On a survey robot the camera tilts by hand above a turntable, and this is the fixed half of its tilt joint. Take the datum on the pan axis at the turntable's top, with y rearward: the tilt axis is at y −40, z 25.5, with M5 screws through a cradle whose inner faces are at x ±29.5 and 1 mm friction washers inside them. The cradle's underside is at z 34 when level and has to be stopped at 20° up and down. Four M3 screws on a 15.5 radius, at 45°, and one M5 screw at y −40 go down into the turntable, and a 3.6 mm camera lead rises on the pan axis through a seal that needs a 10 mm hole. Allow a 50 N sideways push by hand at the tilt axis, outdoors; five a year.

The tilt axis stands 40 ahead of the pan axis, so the part is a U with a flat tail: 1.52 mm steel, laser cut, with two bends and paint.

The ears' outer faces are at x ±28.5, which leaves just the washers' 1 mm to the cradle. Each ear narrows from 40 at its foot to 18 at the top. The top edge lies 5.7 above the axis, so its corners, 9 to either side, meet the cradle's underside at 20°. The stops therefore cost nothing.

A 50 N push puts 25 N on each ear, 24 above the base: 600 N mm on 15.4 mm³, or 39 MPa.

The tail ends in a 48 mm disc round the pan axis, with the four screw holes and the 10 mm hole for the lead's seal. The M5 hole lies between the ears, so a twist is shared over 40 mm and not left to the small screws.

The model, in CadQuery:

```python
"""Camera foot, drawn in the robot's coordinates: the brief's datum lies at x 0, y -131, z 275.5, with the axes the same way round."""

from math import cos, radians, sin
import cadquery as cq

THICK = 1.52
STEEL_R = 1.5
CLEAR = {3: 3.4, 4: 4.5, 5: 5.5, 6: 6.6}
LID_Z = 197
PAN_Y = -131
PAN_H = 68
PAN_TOP = LID_Z + PAN_H
PAN_STOP_R = 40
TABLE_GAP = 2.5
TABLE_T = 8
TABLE_Z = PAN_TOP + TABLE_GAP
TABLE_TOP = TABLE_Z + TABLE_T
PAN_FLANGE_BOLT_R = 15.5
GROMMET_HOLE = 10
TILT_Y, TILT_Z, TILT_RANGE, TILT_HOLE = -171, 301, 20, 5.2
CRADLE_X = 31
FOOT_X, FOOT_Y, FOOT_TIP, FOOT_TAIL_D = CRADLE_X - THICK - 1, (-192, -152), 9, 48
CAMERA_BASE = 311

(front, rear), knee, tilt = FOOT_Y, TABLE_TOP + 5, radians(TILT_RANGE)
top = TILT_Z + (CAMERA_BASE - THICK - TILT_Z - FOOT_TIP * sin(tilt)) / cos(tilt)  # the cradle stops on these corners

# The folded channel
inside = (
    cq.Workplane("XY", origin=(0, front, TABLE_TOP + THICK))
    .box(2 * (FOOT_X - THICK), rear - front, knee - TABLE_TOP - THICK, centered=(True, False, False))
    .edges("|Y and <Z")
    .fillet(STEEL_R)
)
foot = (
    cq.Workplane("XY", origin=(0, front, TABLE_TOP))
    .box(2 * FOOT_X, rear - front, knee - TABLE_TOP, centered=(True, False, False))
    .edges("|Y and <Z")
    .fillet(STEEL_R + THICK)
    .cut(inside)
)

# The two cheeks, with the tilt holes
for x in (-FOOT_X, FOOT_X - THICK):
    cheek = (
        cq.Workplane("YZ", origin=(x, 0, 0))
        .polyline([(front, knee), (rear, knee), (TILT_Y + FOOT_TIP, top), (TILT_Y - FOOT_TIP, top)])
        .close()
        .moveTo(TILT_Y, TILT_Z)
        .circle(TILT_HOLE / 2)
        .extrude(THICK)
    )
    foot = foot.union(cheek)

# The round tail on the pan table
tail = (
    cq.Workplane("XY", origin=(0, PAN_Y, TABLE_TOP))
    .moveTo(-FOOT_TAIL_D / 2, rear - PAN_Y)
    .lineTo(FOOT_TAIL_D / 2, rear - PAN_Y)
    .lineTo(FOOT_TAIL_D / 2, 0)
    .threePointArc((0, FOOT_TAIL_D / 2), (-FOOT_TAIL_D / 2, 0))
    .close()
    .moveTo(0, 0)
    .circle(GROMMET_HOLE / 2)
    .polarArray(PAN_FLANGE_BOLT_R, 45, 360, 4)
    .circle(CLEAR[3] / 2)
    .extrude(THICK)
)
stop_hole = (
    cq.Workplane("XY", origin=(0, PAN_Y - PAN_STOP_R, TABLE_TOP))
    .circle(TILT_HOLE / 2)
    .extrude(THICK)
)

result = foot.union(tail).cut(stop_hole)
```
